A servo swings both legs of a small walking robot, one forward and one back, through this part. Please design it for 600 robots a year.

Take the servo's axis and the face of its collar as datum. The output spline stands 3.2 mm out of the collar and has 20 teeth, 4.8 mm over the tips and 4.2 mm at the roots. An M2 x 5 screw with a 3.6 mm head, 1.1 mm high, goes into its end.

Each leg is a flat link, between 11.15 and 14.30 mm from the axis on either side, hinged on a crosswise pivot. The link has an upright slot, 4.6 mm wide at mid-travel and 4.48 mm at full swing. The part must work in these slots 4.03 mm beyond the collar face, which is 10.08 mm from the pivots. Servo travel of ±15° must swing the links 19° to 20°. The contact tilts and slides as they swing. Stall torque is 0.17 N m, which one jammed leg may take alone, and nobody will oil it.

A 19° to 20° swing needs 10.08 × tan 19° / sin 15° = 13.4 mm of arm or a little more. I take 13.725 mm, which gives 19.4° and keeps the contact inside the link's thickness.

The ends are balls of 4.3 mm, since they tilt in the slots both ways. They keep 0.18 mm of play at full swing.

Acetal slides on metal without oil. Moulding forms the 20 fine teeth, which a cutter couldn't reach, together with the balls. The mould parts through the balls' centres, and hub and arms have 1° of draft from there.

The arms are 2 mm thick and taper from 6.4 mm at the axis to 1.8 mm. With one leg jammed, its ball takes 0.17 / 0.0137 = 12.4 N at stall, which bends the arm sideways to about 15 MPa. At full swing the slot's wall leans up to 24°, 19.4° from the swing and 5° from the slot's own taper, and also pushes the ball along the servo's axis with 12.4 / cos 15° × tan 24° = 5.7 N. By the hub, 10 mm from the ball, the arm is 5.1 mm wide, and this adds 5.7 × 10 × 6 / (5.1 × 2²) = 17 MPa to the 14 MPa of sideways bending there. The 31 MPa are about half of acetal's yield, some 60 MPa, so the arm holds.

The 7.5 mm hub has a toothed socket 2.8 mm deep with a lead-in, a 0.9 mm floor for the screw to clamp, and a recess that hides the screw's head.

The part in build123d (millimetres):

```python
"""Stride bar. The z axis is the servo's and points out of it; the collar's face is at z = 7.4."""

from math import isclose, radians, tan
from build123d import *

LEAD_IN = 0.3
LINK_PITCH = 37.9  # hip to ankle pin
HIP_SPACING = 11.53
FOOT_T = 6.35
STANDOFF_FLAT = 1.9
STRIDE_ROW = 3.25
SPLINE_D, SPLINE_ROOT, SPLINE_TEETH, SPLINE_TOP = 4.8, 4.2, 20, 10.6
SPLINE_PLAY = 0.04
HUB_FOOT, HUB_SEAT, HUB_RECESS = 7.8, 11.5, 4.2  # the hub's underside, the screw's seat, room for its head
HORN_SCREW_HOLE = 2.2
STRIDE_L, STRIDE_BALL, STRIDE_BALL_Z = 31.75, 4.3, 31  # the balls keep 0.18 of play at full stride
STRIDE_HUB, STRIDE_HUB_TOP = 7.5, 13
STRIDE_ARM_ROOT, STRIDE_ARM_TIP, STRIDE_ARM_T, STRIDE_BLEND = 6.4, 1.8, 2, 0.5
DRAFT = 1
ANKLE_Z = FOOT_T / 2
HIP_Z = ANKLE_Z + LINK_PITCH
HIP_XS = [-HIP_SPACING / 2, HIP_SPACING / 2]
STRIDE_SERVO = Location(Plane((HIP_XS[1], 0, HIP_Z + STRIDE_ROW - STANDOFF_FLAT), x_dir=(1, 0, 0), z_dir=(0, 0, -1)))
STRIDE_PLANE = STRIDE_SERVO.position.Z - STRIDE_BALL_Z
STRIDE_ARM = (STRIDE_L - STRIDE_BALL) / 2
SIDES = (-1, 1)  # the bar's two ends


def spline(play=0):
    """The servo's 20-tooth output spline."""
    with BuildSketch() as shape:
        Polygon(*[Vector((d + play) / 2, 0).rotate(Axis.Z, (k + part) * 360 / SPLINE_TEETH)
                  for k in range(SPLINE_TEETH) for part, d in ((-0.1, SPLINE_D), (0.1, SPLINE_D), (0.4, SPLINE_ROOT), (0.6, SPLINE_ROOT))], align=None)
    return shape.sketch


def half_section(*points):
    """Half of a round piece's section, as (radius, z), to be revolved about z."""
    with BuildSketch(Plane.XZ) as shape:
        Polygon(*points, align=None)
    return shape.sketch


slope = tan(radians(DRAFT))
with BuildPart() as bar:
    with BuildSketch(Plane.XY.offset(STRIDE_PLANE)) as arms:
        Polygon(*[(STRIDE_ARM_ROOT / 2, 0), (STRIDE_ARM_TIP / 2, STRIDE_ARM), (-STRIDE_ARM_TIP / 2, STRIDE_ARM),
                  (-STRIDE_ARM_ROOT / 2, 0), (-STRIDE_ARM_TIP / 2, -STRIDE_ARM), (STRIDE_ARM_TIP / 2, -STRIDE_ARM)], align=None)
    extrude(arms.sketch, STRIDE_ARM_T / 2, both=True, taper=DRAFT)
    revolve(half_section((0, HUB_FOOT), (STRIDE_HUB / 2 - slope * (STRIDE_PLANE - HUB_FOOT), HUB_FOOT), (STRIDE_HUB / 2, STRIDE_PLANE),
                         (STRIDE_HUB / 2 - slope * (STRIDE_HUB_TOP - STRIDE_PLANE), STRIDE_HUB_TOP), (0, STRIDE_HUB_TOP)), Axis.Z)
    fillet([edge for edge in bar.edges().filter_by(GeomType.CIRCLE) if isclose(abs(edge.arc_center.Z - STRIDE_PLANE), STRIDE_ARM_T / 2)], STRIDE_BLEND)
    with Locations(*[Location((0, s * STRIDE_ARM, STRIDE_PLANE), (0, 0, s * 90)) for s in SIDES]):
        Sphere(STRIDE_BALL / 2)
    extrude(Location((0, 0, HUB_FOOT)) * spline(SPLINE_PLAY), SPLINE_TOP - HUB_FOOT, mode=Mode.SUBTRACT)
    with Locations(Location((0, 0, HUB_FOOT), (180, 0, 0))):
        CounterSinkHole(HORN_SCREW_HOLE / 2, SPLINE_D / 2 + LEAD_IN, counter_sink_angle=90)
    with Locations((0, 0, STRIDE_HUB_TOP)):
        Hole(HUB_RECESS / 2, STRIDE_HUB_TOP - HUB_SEAT)

result = bar.part
```
